- Fixes a thermostat to a flush wall box, carries its mains module, guides the plug-in front unit and retains the cover.
- Datum: box centre on the wall face; x right, y up, z into the room, mm.
- Box screws: 3.2 diameter, 60 apart, on either axis; the box may be turned 10 degrees.
- Module: 50 square halves with 16 corner radii close on both faces. A 46.6 square spigot (corners 14.3) passes between them, as do two catches 5 wide at y = 0, reaching x ±24.0.
- Front unit: back face at z 3.5, with forks 16.3 wide and floors at y ±36.85. It must be centred before its plug engages, 3.6 from home. There is room outside the forks to z 13. The unit stands on the plate's face at z 1, on feet and rails that reach x ±39.4 and on hoods 24.6 wide round the upper and lower box screws, out to y ±34.5. Its edge has notches 16 wide at x ±21.5, in to y ±29.5, for the plate's lugs that catch the cover's hooks.
- Cover: four hooks 9 wide at x ±21.5 reach in to y ±30.2 and bear toward the room at z 3.2. Stay below z 5 there.
- Cover pull: 50 N in total.
- Dry indoor use; 100,000 a year.

The plate needs thin, stiff tabs as well as a flat base, so it is 1 mm galvanised steel, pierced and bent in a progressive die. Plastic tabs of this thickness would flex under the hooks.

Four slots, 3.6 wide on a 60 circle, give 12 degrees of turn each way. The 47 square hole clears the spigot by 0.2 a side and leaves 1.5 of steel for the module to grip. Notches 48.2 across pass the catches, with 4.0 of steel left inside the nearest slots.

The two guides are 16 wide, with inner faces at y ±37, so the forks have 0.15 of play. They stand to z 12.5 with 3.5 chamfers. Full width therefore engages 5.5 before home, ahead of the plug.

Each cover lug is 15 wide with a 10 wide eye, and 1.5 of steel above the eye takes its 12.5 N share. Round reliefs beside the lugs keep the bends from tearing. Four 3.2 holes locate the strip in the die.

The model, in CadQuery:

```python
"""Mounting plate."""

import math

import cadquery as cq

HOOK_X = 21.5
HOOK_W = 9
SHELL_H = 62
PLATE_W, PLATE_H, PLATE_R, PLATE_T, BEND_R = 80, 70, 4, 1, 1
BOX_SCREWS, SLOT_W, SLOT_ARC = 60, 3.6, 24
PILOT_D, PILOT_X, PILOT_Y = 3.2, 34.5, 12
LUG_Y, LUG_W, LUG_Z, LUG_R, LUG_RELIEF = SHELL_H / 2 - PLATE_T, 15, 4.7, 0.5, 1.5  # the cover's hooks catch in these
EYE_W, EYE_TOP = HOOK_W + 1, 3.2
GUIDE_Y, GUIDE_W, GUIDE_Z, GUIDE_POINT = 37, 16, 12.5, 3.5  # two tongues centre the front unit before its plug engages
CUP_W = 50
CUP_R = 16
CUP_WALL = 1.5
MOUTH_W, MOUTH_R = CUP_W - 2 * CUP_WALL, CUP_R - CUP_WALL
CATCH_W = 5
NOTCH_L, NOTCH_W = MOUTH_W + 1.2, CATCH_W + 1.2  # for the module's catches to pass


def turned(part, angle):
    """The part turned about the plate's axis."""
    return part.rotate((0, 0, 0), (0, 0, 1), angle)


def top_and_bottom(part, x):
    """Four copies at +-x, the lower two turned round."""
    return [turned(part, turn).translate((side * x, 0, 0)) for turn in (0, 180) for side in (-1, 1)]


def rounded_sheet(width, height, radius):
    """A sheet as thick as the plate, with rounded corners."""
    return (
        cq.Workplane("XY")
        .box(width, height, PLATE_T, centered=(True, True, False))
        .edges("|Z")
        .fillet(radius)
    )


def bent_tab(y, width, height):
    """A tab bent up from the plate, with its inner face at y."""
    rise = PLATE_T + BEND_R
    start = y - BEND_R
    c = math.sqrt(0.5)
    return (
        cq.Workplane("YZ")
        .moveTo(start, 0)
        .threePointArc((start + rise * c, rise - rise * c), (start + rise, rise))
        .lineTo(y + PLATE_T, height)
        .lineTo(y, height)
        .lineTo(y, rise)
        .threePointArc((start + BEND_R * c, rise - BEND_R * c), (start, PLATE_T))
        .close()
        .extrude(width / 2, both=True)
    )


def curved_slot():
    """A slot along an arc, centred on +x."""
    mid, r = BOX_SCREWS / 2, SLOT_W / 2
    inner, outer = mid - r, mid + r
    half = math.radians(SLOT_ARC / 2)
    c, s = math.cos(half), math.sin(half)
    tip_x, tip_y = mid * c - r * s, mid * s + r * c
    return (
        cq.Workplane("XY")
        .moveTo(inner * c, -inner * s)
        .threePointArc((inner, 0), (inner * c, inner * s))
        .threePointArc((tip_x, tip_y), (outer * c, outer * s))
        .threePointArc((outer, 0), (outer * c, -outer * s))
        .threePointArc((tip_x, -tip_y), (inner * c, -inner * s))
        .close()
        .extrude(PLATE_T)
    )


start = LUG_Y - BEND_R

# the eye runs right through the bend
eye = cq.Workplane("XY").box(EYE_W, 2 * PLATE_H, 2 * EYE_TOP).edges("|Y").fillet(LUG_R)
lug = bent_tab(LUG_Y, LUG_W, LUG_Z).faces(">Z").edges("|Y").fillet(LUG_R).cut(eye)

guide = bent_tab(GUIDE_Y, GUIDE_W, GUIDE_Z).faces(">Z").edges("|Y").chamfer(GUIDE_POINT)

# the lugs are cut from the rim, with a relief on each side
lug_in, lug_out = LUG_W / 2, LUG_W / 2 + LUG_RELIEF
lug_mid = (lug_in + lug_out) / 2
rim_cut = (
    cq.Workplane("XY")
    .moveTo(-lug_out, start)
    .threePointArc((-lug_mid, start - LUG_RELIEF / 2), (-lug_in, start))
    .lineTo(lug_in, start)
    .threePointArc((lug_mid, start - LUG_RELIEF / 2), (lug_out, start))
    .lineTo(lug_out, start + PLATE_H)
    .lineTo(-lug_out, start + PLATE_H)
    .close()
    .extrude(PLATE_T)
    .union(rounded_sheet(EYE_W, LUG_RELIEF, LUG_R).translate((0, start, 0)))
)

pilots = (
    cq.Workplane("XY")
    .rarray(2 * PILOT_X, 2 * PILOT_Y, 2, 2)
    .circle(PILOT_D / 2)
    .extrude(PLATE_T)
)

plate = (
    rounded_sheet(PLATE_W, PLATE_H, PLATE_R)
    .union(cq.Workplane("XY").box(GUIDE_W, 2 * (GUIDE_Y - BEND_R), PLATE_T, centered=(True, True, False)))
    .cut(rounded_sheet(MOUTH_W, MOUTH_W, MOUTH_R))
    .cut(rounded_sheet(NOTCH_L, NOTCH_W, LUG_R))
    .cut(pilots)
)
for angle in (0, 90, 180, 270):  # curved slots for the box's screws
    plate = plate.cut(turned(curved_slot(), angle))
for tool in top_and_bottom(rim_cut, HOOK_X):
    plate = plate.cut(tool)
for tab in top_and_bottom(lug, HOOK_X):
    plate = plate.union(tab)
for angle in (0, 180):
    plate = plate.union(turned(guide, angle))

result = plate
```
